One of two upright walls of a small walking toy, this panel carries the gear motor and joins the base, top plate and rear plate. Take the shaft as datum and a column line leaning 8 degrees forward.

On that line the gearbox, 22.5 mm wide, has a 7.2 mm collar at the shaft and a 4 mm peg 11 mm below. Its two 3 mm bolt holes, for M2.5 screws, are 20.5 mm below and 8.75 mm to each side. A strap hook 5 mm wide stands 1 mm proud, 28.6 mm below. Leads of 1.2 mm pass before and behind the gearbox.

The top plate's underside is 17.3 mm up the line; the rear plate's slot is centred 12 mm down it. The base lies level, 54.6 mm below the shaft, with slots 38 mm behind and 14.3 mm in front. All slots are 8.3 × 2.8 mm, through plates 2.5 mm thick, for 2.3 mm screws reaching 2.5 mm past the top and rear plates and 5.5 mm past the base. A thumb presses down the column with 50 N, shared by two walls. Yearly need: 20,000.

Everything here lies in one plane, so the panel is 2.5 mm plywood, laser-cut, which fits the 2.8 mm slots.

The column is 26.5 mm wide, 2 mm beyond the gearbox front and back, enough for the leads. A 7.5 mm hole takes the collar and a 4.3 mm hole the peg, so the gearbox is located before it is bolted through two 2.7 mm holes.

From 23.7 mm below the shaft the wood opens into an arch 10 mm wide, which clears the strap hook. Two legs spread from it to the base's slots, the heel at 36 degrees and the toe at 52, each about 14.6 mm across.

Four tabs, 8 mm wide and 2.1 mm high, enter the plates. Each has a 1.6 mm slit in which a screw cuts its own thread. The slits run 3 mm into the panel at the top and rear and 6 mm at the feet, 0.5 mm past each screw's point. Except at the tabs, inner corners are rounded so that the wood doesn't split from them.

CAD program (CadQuery, mm):

```python
"""Motor panel. The left panel, to which the gear motor is bolted."""

import math
import cadquery as cq

MOTOR_SCREW_CLEAR = 2.7
PLY = 2.5  # basswood model-making plywood
TAB_W = 8
TAB_H = 2.1  # ends under the other board's face, so that the screw's flange draws the board down
SLIT_W = 1.6
SHORT_SLIT = 3  # from the panel's edge; each ends 0.5 past its screw's point
LONG_SLIT = 6  # in the feet, under the stickers
LEAN = 8
SHAFT_H = 54.6  # above the base
COLUMN_W = 26.5
TOP_V = 17.3
SHELF_V = -24
SHELF_U = 26
KNEE_V = -43.5
SHOULDER_V = -41.3
SHOULDER_U = -25
ARCH_W = 10
ARCH_V = -23.7
ARCH_REAR_V = -42.3
TOE_ANGLE = 52
HEEL_ANGLE = 36
FOOT_TABS_X = (-38, 14.3)
REAR_TAB_V = -12
SHAFT_HOLE = 7.5  # takes the collar of the TT gearbox
PEG_HOLE = 4.3  # takes the peg of the TT gearbox
PEG_V = -11
MOUNT_HOLE = (8.75, -20.5)


def column(u, v):
    """A point of the leaning column, in the side panel's own level coordinates."""
    lean = math.radians(LEAN)
    return u * math.cos(lean) + v * math.sin(lean), v * math.cos(lean) - u * math.sin(lean)


def down_to_base(point, angle):
    """Where a leg's edge that falls forward from point at this angle meets the base."""
    return point[0] + (point[1] + SHAFT_H) / math.tan(math.radians(angle)), -SHAFT_H


def both_sides(point):
    """A point of the gearbox and its mirror image."""
    return (-point[0], point[1]), point


MOUNTS = [column(*point) for point in both_sides(MOUNT_HOLE)]
PANEL_CORNERS = [
    (column(-COLUMN_W / 2, TOP_V), 3),
    (column(-COLUMN_W / 2, SHOULDER_V), 2),
    (column(SHOULDER_U, SHOULDER_V), 2),
    (down_to_base(column(SHOULDER_U, SHOULDER_V), -HEEL_ANGLE), 2.8),
    (down_to_base(column(-ARCH_W / 2, ARCH_REAR_V), -HEEL_ANGLE), 3),
    (column(-ARCH_W / 2, ARCH_REAR_V), 2),
    (column(-ARCH_W / 2, ARCH_V), 3),
    (column(ARCH_W / 2, ARCH_V), 3),
    (column(ARCH_W / 2, KNEE_V), 2),
    (down_to_base(column(ARCH_W / 2, KNEE_V), TOE_ANGLE), 2),
    (down_to_base(column(SHELF_U, KNEE_V), TOE_ANGLE), 2.8),
    (column(SHELF_U, KNEE_V), 0.5),
    (column(SHELF_U, SHELF_V), 2),
    (column(COLUMN_W / 2, SHELF_V), 4),
    (column(COLUMN_W / 2, TOP_V), 3),
]


def panel_blank():
    """Column, heel, arch and toe without the tabs."""
    blank = cq.Workplane("XY").polyline([corner for corner, _ in PANEL_CORNERS]).close().extrude(PLY)
    for (x, y), wood_r in PANEL_CORNERS:
        blank = blank.edges("|Z").edges(cq.selectors.NearestToPointSelector((x, y, PLY / 2))).fillet(wood_r)
    return blank


def block(width, height, point, angle):
    """A board-thick block, centred on point and turned by this angle."""
    return (
        cq.Workplane("XY")
        .rect(width, height)
        .extrude(PLY)
        .rotate((0, 0, 0), (0, 0, 1), angle)
        .translate((*point, 0))
    )


def tabbed_panel():
    """What both panels share: the outline, four slit tabs and the hole for the gearbox's collar."""
    tabs = [(column(0, TOP_V), -LEAN, SHORT_SLIT), (column(-COLUMN_W / 2, REAR_TAB_V), 90 - LEAN, SHORT_SLIT)]
    tabs += [((x, -SHAFT_H), 180, LONG_SLIT) for x in FOOT_TABS_X]
    panel = panel_blank()
    for point, angle, slit in tabs:
        panel = panel.union(block(TAB_W, 2 * TAB_H, point, angle))
        panel = panel.cut(block(SLIT_W, 2 * slit, point, angle))
    return panel.pushPoints([(0, 0)]).circle(SHAFT_HOLE / 2).cutBlind(PLY)


result = (
    tabbed_panel()
    .pushPoints([column(0, PEG_V)])
    .circle(PEG_HOLE / 2)
    .cutBlind(PLY)
    .pushPoints(MOUNTS)  # the TT gearbox's mounting holes
    .circle(MOTOR_SCREW_CLEAR / 2)
    .cutBlind(PLY)
)
```
